Rear bearing carrier of a servo motor. Datum: front face; z rearward, y toward the sockets.

- Stator: bore 51 H7, 2 deep; winding, 47.2 across to z 6.8, then 46.4 to z 10.4.
- M3 ties at (24, -15), (15, 24), (-24, 15), (-15, -24), heads at z 24.5.
- Dowels 2 mm at (24, 15), both faces.
- Bearing 10 × 26 × 8 from z 23, fixed: 100 N axial, 42 N radial.
- Encoder housing: bore 47.5 from z 32, O-ring 1.5; M3 at (15, -24), (-15, 24).
- Encoder plate: z 37, M2.5 at (±20, 0); two screw heads stand ahead of it to z 34.5, 33 across.
- Power socket: seat y 32.5, centre x -13, z 14.5; M3 on a 22.6 square; four leads enter.
- Inside, at z 21: plug with 2.5 mm pegs at (-18.5, -5.5), (-19.3, -1.2); earth screw M3 at radius 19, 60°; sensor coupler passes at radius 18.9, 80°.
- 105 °C, IP64. 20,000 yearly.

So many seats in one piece, at 20,000 a year, call for a die casting in A380. One slide forms the socket's side. Turning then gives the stator spigot, bearing seat and sealed rear spigot.

The bearing is trapped between a shoulder at z 23 and a groove for a retaining ring, so 100 N either way meets metal or ring, not a press fit. The stator spigot is 1.8 mm high and cannot bottom.

A flat pad rises to the power socket, with a 13 × 11.6 mm window for the leads. Cores thin the pad from several sides. Four curved pockets round the hub leave 3 mm of wall at the bearing and a web of at least 4 mm behind. The ribs between them are uneven, because the wide ones take the pegs and screws. The sensor's duct opens into a pocket.

The inner hub face is turned after casting, so the earth lug meets bare metal. Notches open the tie screws' heads to the corners and to the rear, from where a key reaches them until the encoder housing covers them.

The model, in build123d:

```python
"""Rear shield."""

import functools
import math
from build123d import *

REAR_Z = 80
HOUSING_Z = 112
FRAME = 55
LEDGE = 19.2  # half the width of a flat
CHANNEL_R = 4
EDGE_R = 1.5
SEAM = 0.6  # bevel at each joint
DRAFT = 1
CORE_DRAFT, POCKET_DRAFT = 2, 3
STOCK = 0.4
LEAD_IN = 0.4
PITCH = {2: 0.4, 2.5: 0.45, 3: 0.5, 5: 0.8}
CLEAR = {2: 2.2, 2.5: 2.9, 3: 3.4}
DRILL_POINT = 140
SCREW_OUT, SCREW_ASIDE = 24, 15
TIE_AT = [(SCREW_OUT, -SCREW_ASIDE), (SCREW_ASIDE, SCREW_OUT), (-SCREW_OUT, SCREW_ASIDE), (-SCREW_ASIDE, -SCREW_OUT)]
HOUSING_SCREW_AT = [(SCREW_ASIDE, -SCREW_OUT), (-SCREW_ASIDE, SCREW_OUT)]
TIE_HEAD_Z = 104.5
NOTCH_R = 3
M3_TAP = 6.5
DOWEL_AT = (SCREW_OUT, SCREW_ASIDE)
DOWEL_D = 2
DOWEL_DEPTH = 5
REGISTER_D, REGISTER_H, REGISTER_PLAY, REGISTER_LEAD = 51, 1.8, 0.02, 0.3  # shields in the stack
CHAMBER_D = 48  # room for the winding heads
SEAT_D, SEAT_L, SEAT_PLAY = 47.5, 5, 0.06  # sealed spigots in the encoder housing
GLAND_DEPTH = 1.2
GLAND_W = 2
GLAND_FROM = 1.5
LIP_D = 22
REAR_BEARING, REAR_BEARING_Z = (10, 26, 8), 103  # 6000
BEARING_PLAY = 0.02
REAR_HUB_Z, REAR_POCKET, HUB_FACE_D = 101, 9, 45.8
POCKET_W = 6
REAR_POCKETS = 19, [(16, 41), (79, 164), (214, 257), (283, 344)]  # the wide ribs take screws and pegs
RIB_PIN = (-17.8, -5, 4.2, -11)  # x, y, diameter and depth of the core that thins the widest rib, open to the coupling's room
BORE_GROOVE = (27.2, 1.3)
HEADER_R = 19.2
HEADER_ANGLE = 190
PLUG_PEG_AT, PLUG_PEG_D, PLUG_PEG_H = (2.2, -2.2), 2.5, 3
SENSOR_ANGLE = 80
STUB_Z = 114
COUPLING_OUTER_AT = [(20, 0), (-20, 0)]
COUPLING_ROOM_D, COUPLING_TAP = 35, 6.5
PAD_Y = 32.5
POWER_X = -13
POWER_Z = 94.5
PAD_UNDER = 26.8  # the corner channel runs on under the pad
WINDOW_X, WINDOW = -11, (13, 11.6)
PAD_POCKET = (9.5, 12.3, 14, 18, 5.5)  # x, z, width, length, depth
PAD_CORES, PAD_PIN = [(-8.4, 26.9), (5, 27.6)], (-14, 24.4, 3.6, 5)
POWER_HOLES = 22.6
POWER_TAP = 5.8
EARTH_R = 19
EARTH_ANGLE = 60
EARTH_TAP = 8
DUCT_R, DUCT_D = 18.9, 5.5  # in line with the sensor's lead, and wide enough for its coupler
REAR_L = HOUSING_Z - REAR_Z
CLIP_Z = REAR_BEARING_Z + REAR_BEARING[2]
GROOVE_Z = CLIP_Z - 0.1  # a circlip bears on the far flank of its groove


def polar(radius, angle):
    return radius * math.cos(math.radians(angle)), radius * math.sin(math.radians(angle))


def square_pattern(side):
    return [(i * side / 2, k * side / 2) for i, k in ((1, 1), (-1, 1), (-1, -1), (1, -1))]


def slope(height, angle):
    return height * math.tan(math.radians(angle))


def drill_point(d, angle=DRILL_POINT):
    return slope(d / 2, 90 - angle / 2)


def core_depth(size, depth):
    """Depth of the core hole's full diameter under a blind thread."""
    return depth + 1.6 * PITCH[size]


def beside_header(aside):
    """A place on the phase header's long axis."""
    (x, y), (u, v) = polar(HEADER_R, HEADER_ANGLE), polar(aside, HEADER_ANGLE + 90)
    return x + u, y + v


def seat_plane(x, y, z):
    """A plane on the connector side, with its X rearward."""
    return Plane((x, y, z), x_dir=(0, 0, 1), z_dir=(0, 1, 0))


def half_section(points):
    """An outline of (radius, z) to revolve about Z."""
    with BuildSketch(Plane.XZ) as sketch:
        Polygon(*points, align=None)
    return sketch.sketch


def outline(corners, plane=Plane.XY):
    """A polygon of (x, y, corner radius), anticlockwise."""
    with BuildSketch(plane) as sketch:
        Polygon(*[corner[:2] for corner in corners], align=None)
        for x, y, radius in corners:
            if radius:
                fillet(sketch.vertices().sort_by_distance((x, y, 0))[0], radius)
    return sketch.sketch


def body_corners(ledge=LEDGE, inset=0.0):
    """The square with its four corner channels, three corners a quadrant."""
    half, ledge, edge = FRAME / 2 - inset, ledge - inset, EDGE_R - inset
    corners, quadrant = [], [(half, ledge, edge), (ledge, ledge, CHANNEL_R + inset), (ledge, half, edge)]
    for _ in range(4):
        corners += quadrant
        quadrant = [(-y, x, radius) for x, y, radius in quadrant]
    return corners


def head_notches(screws, z, depth):
    """Mouths of the notches that open screw heads into the corner channels."""
    radius, size = NOTCH_R + slope(depth, DRAFT), 14
    with BuildSketch(Plane.XY.offset(z)) as sketch:
        for x, y in screws:
            width, height = (size, size - 3) if abs(x) > abs(y) else (size - 3, size)
            with Locations((x + math.copysign(width / 2 - radius, x), y + math.copysign(height / 2 - radius, y))):
                RectangleRounded(width, height, radius)
    return sketch.sketch


def hub_pockets(z, radius, arcs):
    """Curved pockets round a bearing hub; ribs stay between them."""
    with BuildSketch(Plane.XY.offset(z)) as sketch:
        for start, end in arcs:
            with BuildLine(mode=Mode.PRIVATE):
                path = CenterArc((0, 0), radius, start, end - start)
            SlotArc(path, POCKET_W)
    return sketch.sketch


def sealed_spigot(z, way):
    """What the lathe takes off round a spigot with an O-ring groove that stands on the face at z."""
    radius, floor = (SEAT_D - SEAT_PLAY) / 2, SEAT_D / 2 - GLAND_DEPTH
    points = [(FRAME, 0), (radius, 0), (radius, GLAND_FROM), (floor, GLAND_FROM), (floor, GLAND_FROM + GLAND_W),
              (radius, GLAND_FROM + GLAND_W), (radius, SEAT_L - LEAD_IN), (radius - LEAD_IN, SEAT_L),
              (0, SEAT_L), (0, SEAT_L + 1), (FRAME, SEAT_L + 1)]
    return half_section([(r, z + way * h) for r, h in points])


def register(z, way):
    """What the lathe takes off round the spigot that centres a shield in the stack."""
    radius = (REGISTER_D - REGISTER_PLAY) / 2
    points = [(FRAME, 0), (radius, 0), (radius, REGISTER_H - REGISTER_LEAD), (radius - REGISTER_LEAD, REGISTER_H),
              (0, REGISTER_H), (0, REGISTER_H + 1), (FRAME, REGISTER_H + 1)]
    return half_section([(r, z + way * h) for r, h in points])


def drafted(corners, height, angle, z=0.0):
    """An outline raised from z, with its sides leaning in."""
    with BuildPart() as prism:
        extrude(outline(corners, Plane.XY.offset(z)), height)
        draft(prism.faces().filter_by(Plane.XY, reverse=True), Plane.XY.offset(z), angle)
    return prism.part


def body_blank(corners, length):
    """A length of the body with a bevel and facing stock at both ends."""
    with BuildPart() as blank:
        add(drafted(corners, length, DRAFT))
        ends = blank.edges().group_by(Axis.Z)
        chamfer(ends[0] + ends[-1], SEAM)
        faces = blank.faces().sort_by(Axis.Z)
        extrude(faces[0], STOCK)
        extrude(faces[-1], STOCK)
    return blank.part


def cored(mouths, depth, angle):
    """The steel that cores pockets: drafted, and rounded at its tip."""
    with BuildPart() as steel:
        extrude(mouths, depth, taper=angle)
        way = mouths.faces()[0].normal_at() * depth
        fillet(steel.edges().group_by(Axis((0, 0, 0), way), tol_digits=2)[-1], 0.8)
    return steel.part


def core_pin(z, x, y, diameter, depth):
    with BuildPart() as pin:
        with BuildSketch(Plane.XY.offset(z)):
            with Locations((x, y)):
                Circle(diameter / 2)
        extrude(amount=depth, taper=POCKET_DRAFT)
        fillet(pin.edges().filter_by(GeomType.CIRCLE).sort_by(SortBy.RADIUS)[0], 0.6)
    return pin.part


def blind_hole(d, depth, angle=DRILL_POINT):
    """A drilled hole from z = 0 downward."""
    with BuildPart() as hole:
        revolve(half_section([(0, 0), (d / 2, 0), (d / 2, -depth), (0, -depth - drill_point(d, angle))]), Axis.Z)
    return hole.part


def tapped_hole(size, depth):
    """A blind thread with its core hole, from z = 0 downward."""
    with BuildPart() as hole:
        add(blind_hole(size - PITCH[size], core_depth(size, depth)))
        Cylinder(size / 2, depth, align=(Align.CENTER, Align.CENTER, Align.MAX))
    return hole.part


def wiring_chamber():
    """Room for the winding head, the ring board and the leads."""
    mouth, hub, radius = -REGISTER_H - STOCK, REAR_HUB_Z - REAR_Z - STOCK, CHAMBER_D / 2
    with BuildPart() as room:
        revolve(outline([(0, mouth, 0), (radius, mouth, 0), (radius - 0.8, hub, 0.8), (0, hub, 0)], Plane.XZ), Axis.Z)
    return room.part


@functools.cache
def cast_rear_shield():
    half, top, corners = FRAME / 2, PAD_Y + 2 * STOCK, body_corners()
    pad = [(LEDGE, top, EDGE_R), (-half, top, EDGE_R), (-half, PAD_UNDER, EDGE_R), (-LEDGE, PAD_UNDER, 2.5)]
    hub, end = REAR_HUB_Z - REAR_Z - STOCK, REAR_L + SEAT_L + STOCK
    with BuildPart() as casting:
        add(body_blank(corners[:2] + pad + corners[4:], REAR_L))
        depth = HOUSING_Z + STOCK - TIE_HEAD_Z
        extrude(head_notches(TIE_AT, REAR_L + STOCK, depth), -depth, taper=DRAFT, mode=Mode.SUBTRACT)
        with BuildSketch():
            Circle(REGISTER_D / 2 + STOCK)
        extrude(amount=-REGISTER_H - STOCK)
        with BuildSketch(Plane.XY.offset(REAR_L)):
            Circle(SEAT_D / 2 + STOCK + 0.1)
        extrude(amount=SEAT_L + STOCK, taper=CORE_DRAFT)
        add(wiring_chamber(), mode=Mode.SUBTRACT)
        # Cored bores
        shoulder, room, bearing = REAR_BEARING_Z - REAR_Z + STOCK, STUB_Z - REAR_Z + STOCK, REAR_BEARING[1] / 2 - STOCK
        revolve(outline([(0, hub, 0), (LIP_D / 2 - 0.25, hub, 0),
                         (LIP_D / 2 - STOCK, shoulder, 0), (bearing - 0.4, shoulder, 0.5), (bearing, room, 0),
                         (COUPLING_ROOM_D / 2 - 0.6, room, 0.5), (COUPLING_ROOM_D / 2 - STOCK, end, 0), (0, end, 0)], Plane.XZ),
                Axis.Z, mode=Mode.SUBTRACT)
        add(cored(hub_pockets(hub, *REAR_POCKETS), REAR_POCKET + STOCK, POCKET_DRAFT), mode=Mode.SUBTRACT)
        # Window for the leads and pockets that thin the pad
        with BuildSketch(seat_plane(WINDOW_X, top, POWER_Z - REAR_Z)):
            with Locations((-0.7, 0)):
                SlotOverall(*WINDOW)
        extrude(amount=-19, taper=CORE_DRAFT, mode=Mode.SUBTRACT)
        with Locations(seat_plane(POWER_X, top, POWER_Z - REAR_Z)):
            add(core_pin(0, -POWER_HOLES / 2, POWER_HOLES / 2, 2.2, -M3_TAP), mode=Mode.SUBTRACT)
        x, z, width, length, depth = PAD_POCKET
        with BuildSketch(seat_plane(x, top, z), mode=Mode.PRIVATE) as mouth:
            RectangleRounded(length, width, 2.5)
        add(cored(mouth.sketch, -depth, POCKET_DRAFT), mode=Mode.SUBTRACT)
        with BuildSketch(Plane.XY.offset(REAR_L + STOCK), mode=Mode.PRIVATE) as mouths:
            with Locations(*PAD_CORES):
                SlotOverall(7, 4.5)
        add(cored(mouths.sketch, -REAR_POCKET, POCKET_DRAFT), mode=Mode.SUBTRACT)
        add([core_pin(-STOCK, *PAD_PIN), core_pin(end, *RIB_PIN)], mode=Mode.SUBTRACT)
    return casting.part


hub, shoulder, clip, room = (z - REAR_Z for z in (REAR_HUB_Z, REAR_BEARING_Z, GROOVE_Z, STUB_Z))
seat, groove, end = (REAR_BEARING[1] + BEARING_PLAY) / 2, BORE_GROOVE[0] / 2, REAR_L + SEAT_L
pad = seat_plane(POWER_X, PAD_Y, POWER_Z - REAR_Z)
with BuildPart() as shield:
    add(cast_rear_shield())
    revolve(register(0, -1), Axis.Z, mode=Mode.SUBTRACT)
    revolve(sealed_spigot(REAR_L, 1), Axis.Z, mode=Mode.SUBTRACT)
    with BuildSketch(Plane.XY.offset(hub)):  # bare seat of the earth lug and the phase plug
        Circle(HUB_FACE_D / 2)
    extrude(amount=-2, mode=Mode.SUBTRACT)
    revolve(half_section([(0, hub), (LIP_D / 2, hub), (LIP_D / 2, shoulder), (seat, shoulder), (seat, clip), (groove, clip),
                          (groove, clip + BORE_GROOVE[1]), (seat, clip + BORE_GROOVE[1]), (seat, room - LEAD_IN),
                          (seat + LEAD_IN, room), (COUPLING_ROOM_D / 2, room), (COUPLING_ROOM_D / 2, end), (0, end)]),
            Axis.Z, mode=Mode.SUBTRACT)
    split(bisect_by=pad, keep=Keep.BOTTOM)
    with BuildSketch():
        with Locations(*TIE_AT):
            Circle(CLEAR[3] / 2)
    extrude(amount=TIE_HEAD_Z - REAR_Z, mode=Mode.SUBTRACT)
    with Locations(*[(x, y, REAR_L) for x, y in HOUSING_SCREW_AT]):
        add(tapped_hole(3, M3_TAP), mode=Mode.SUBTRACT)
    with Locations(*[(x, y, end) for x, y in COUPLING_OUTER_AT]):
        add(tapped_hole(2.5, COUPLING_TAP), mode=Mode.SUBTRACT)
    with Locations((*polar(DUCT_R, SENSOR_ANGLE), end)):
        Hole(DUCT_D / 2, end - hub)
    with Locations(Pos(*DOWEL_AT, REAR_L), Pos(*DOWEL_AT, 0) * Rot(180, 0, 0)):
        add(blind_hole(DOWEL_D, DOWEL_DEPTH + 1), mode=Mode.SUBTRACT)
    with Locations(Pos(*polar(EARTH_R, EARTH_ANGLE), hub) * Rot(180, 0, 0)):
        add(tapped_hole(3, EARTH_TAP), mode=Mode.SUBTRACT)
    with Locations(*[Pos(*beside_header(aside), hub) * Rot(180, 0, 0) for aside in PLUG_PEG_AT]):
        add(blind_hole(PLUG_PEG_D, PLUG_PEG_H + 0.5), mode=Mode.SUBTRACT)
    with Locations(pad):
        with Locations(*square_pattern(POWER_HOLES)):
            add(tapped_hole(3, POWER_TAP), mode=Mode.SUBTRACT)

result = shield.part
```
